- Raised decorative cover on a machine's flat rear wall; 200 a year.
- Datum: the wall's middle at floor level, seen from outside.
- The wall runs to 1060 mm either side. Its lower edge is 190 high, and its face is flat up to 665.
- An exhaust pipe of 200 mm diameter comes out at x 0, height 362, through a 206 hole. A hose is pushed on and clamped there.
- A cable socket sits at x -450, height 420, and needs room for a hand.
- Holes for M6 screws, reached from inside the wall: x ±880 at heights 225 and 285, and x 0 at 225.
- No screw may show outside. It must take a kick.

Pipe and socket both lie in the wall's middle, so the cover is a wide U. A low band passes under the pipe, and an ear rises at each end. The band's top at 250 mm clears the pipe's hole by 9 and still covers the middle screw. The ears slope away at about 50 degrees, which leaves the socket more than 130 mm of free wall.

All eight edges fold back by 20 mm. This hides the raw edge, makes the 1.5 mm DC01 stiff, and leaves depth for threaded bosses behind the face. In the flat blank, flanges would overlap at the two inner corners, so each stops 11 mm short there.

Laser cutting and a brake suit 200 a year; a drawn pan would need a die.

The part in FreeCAD (millimetres):

```python
"""Rear surround."""

import math
import FreeCAD as App
import Part
from FreeCAD import Vector

THIN = 1.5
PANEL_R = 4.5  # the long panels are bent on a wider die
SKIRT_LOW = 190
PROUD, GREEN_TOP = 20, 657  # the green surrounds are raised pans
REAR_GREEN = dict(end=1060, top=840, foot=492, band=250)  # passes under the outlet
Y = Vector(0, 1, 0)


def bent(start, out, t, r):
    """The section of a flange bent up from the sheet's edge at start, with r inside the bend."""
    def at(x, y):
        return start + out * x + Y * y

    back, s = r + t, math.sqrt(0.5)
    return Part.Face(Part.Wire([
        Part.Arc(at(0, 0), at(back * s, back - back * s), at(back, back)).toShape(),
        Part.LineSegment(at(back, back), at(back, PROUD)).toShape(),
        Part.LineSegment(at(back, PROUD), at(r, PROUD)).toShape(),
        Part.LineSegment(at(r, PROUD), at(r, back)).toShape(),
        Part.Arc(at(r, back), at(r * s, back - r * s), at(0, t)).toShape(),
        Part.LineSegment(at(0, t), at(0, 0)).toShape(),
    ]))


def pan(outline, t, r):
    """A sheet with a flange towards +Y on every edge; the outline is anticlockwise seen from -Y."""
    p, n = [Vector(x, -PROUD, z) for x, z in outline], len(outline)
    ways = [(p[(k + 1) % n] - p[k]).normalize() for k in range(n)]
    back = r + t
    corners, relief = [], []
    for k in range(n):
        a, b = ways[k - 1], ways[k]
        turn = -a.cross(b).y
        corners.append(p[k] + (b - a) * (back / turn))
        hollow = PROUD * math.tan(a.getAngle(b) / 2) if turn < 0 else 0
        relief.append(math.ceil(hollow + t))
    sheet = Part.Face(Part.makePolygon(corners + corners[:1])).extrude(Y * t)
    flanges = []
    for k in range(n):
        after = (k + 1) % n
        start = corners[k] + ways[k] * relief[k]
        end = corners[after] - ways[k] * relief[after]
        out = Y.cross(ways[k])
        flanges.append(bent(start, out, t, r).extrude(end - start))
    return sheet.fuse(flanges).removeSplitter()


def ear(sizes):
    end, top, foot = (sizes[k] for k in ("end", "top", "foot"))
    return [(end, SKIRT_LOW), (end, GREEN_TOP), (top, GREEN_TOP), (foot, sizes["band"])]


def flipped(outline):
    return [(-x, z) for x, z in outline[::-1]]


outline = ear(REAR_GREEN) + flipped(ear(REAR_GREEN))

result = pan(outline, THIN, PANEL_R)
Part.show(result)
```
